Background: the last unit of a robot arm houses a circuit board and two tool sockets between the arm's adapter and the tool plate. This part is the housing between them. Datum: the adapter's shoulder, z toward the tool.

- Adapter: locating rim 69.94 mm across, z = 0 to 2, with eight M3 threads on a 76 mm circle, 15° either side of each diagonal.
- Tool plate: seats at z = 36.5, with a 69.94 mm spigot reaching 4.5 mm back. The M3 screws run from it to the adapter.
- Board: 69 mm across, at z = 10.
- Sockets: M8 × 1 with an 11 mm hexagon, at z = 26.5, facing 180° and 270°. Each has 7 mm of thread behind its hexagon, which needs a flat seat.
- A light ring 90 mm across lies just behind; this part may not stand out past it.
- Carries 70 N m in bending or torsion.
- IP54; 500 a year.

A plain sleeve does the job: 36.5 mm long, 88 mm outside and 70 mm inside. One bore centres both neighbours with 0.06 mm of play and clears the board by 0.5 mm all round. It is turned from 6061-T6, milled and anodised.

The 9 mm wall holds the long screws, which pass through 3.4 mm holes. Bending of 70 N m loads the worst screw with 4 × 70 / (8 × 0.076) = 460 N.

Each socket gets a milled flat that runs from z = 16.5 out to the tool end, so the cutter leaves freely. The flat is 26 mm wide, and the nearest screw holes begin 17 mm from its middle, so neither cuts into the other. The flat lies 42 mm from the axis, so 7 mm of wall remains behind it, enough for the socket's whole thread.

CAD program (CadQuery, mm):

```python
"""Flange body. The adapter's shoulder, the brief's z = 0, lies at z = 10.5 here."""

import math
import cadquery as cq

CLEARANCE = {3: 3.4}
LEAD_IN = 0.4
FLANGE_D = 88
FLANGE_BORE = 70
LIGHT_TO = 10.5
BODY_TO = 47
FLANGE_PCD = 76
FLANGE_SCREW_ANGLES = tuple(45 + 90 * k + side for k in range(4) for side in (-15, 15))
SOCKET_ANGLES, SOCKET_Z, SOCKET_FLAT, SOCKET_FLAT_FROM = (180, 270), 37, 42, 27


def around(pcd, angles):
    return [
        (pcd / 2 * math.cos(math.radians(a)), pcd / 2 * math.sin(math.radians(a)))
        for a in angles
    ]


body = (
    cq.Workplane("XY", origin=(0, 0, LIGHT_TO))
    .circle(FLANGE_D / 2)
    .circle(FLANGE_BORE / 2)
    .extrude(BODY_TO - LIGHT_TO)
    .faces("<Z or >Z")
    .edges()
    .chamfer(LEAD_IN)
)

socket_flat = (
    cq.Workplane("XY", origin=(SOCKET_FLAT + 6, 0, SOCKET_FLAT_FROM))
    .rect(12, 42)
    .extrude(BODY_TO - SOCKET_FLAT_FROM)
)
socket_hole = (
    cq.Workplane("YZ", origin=(SOCKET_FLAT, 0, SOCKET_Z))
    .circle(8 / 2)
    .extrude(-8)
)
for angle in SOCKET_ANGLES:
    body = body.cut(socket_flat.rotate((0, 0, 0), (0, 0, 1), angle))
    body = body.cut(socket_hole.rotate((0, 0, 0), (0, 0, 1), angle))

flange_screws = (
    cq.Workplane("XY", origin=(0, 0, LIGHT_TO))
    .pushPoints(around(FLANGE_PCD, FLANGE_SCREW_ANGLES))
    .circle(CLEARANCE[3] / 2)
    .extrude(BODY_TO - LIGHT_TO)
)

result = body.cut(flange_screws)
```
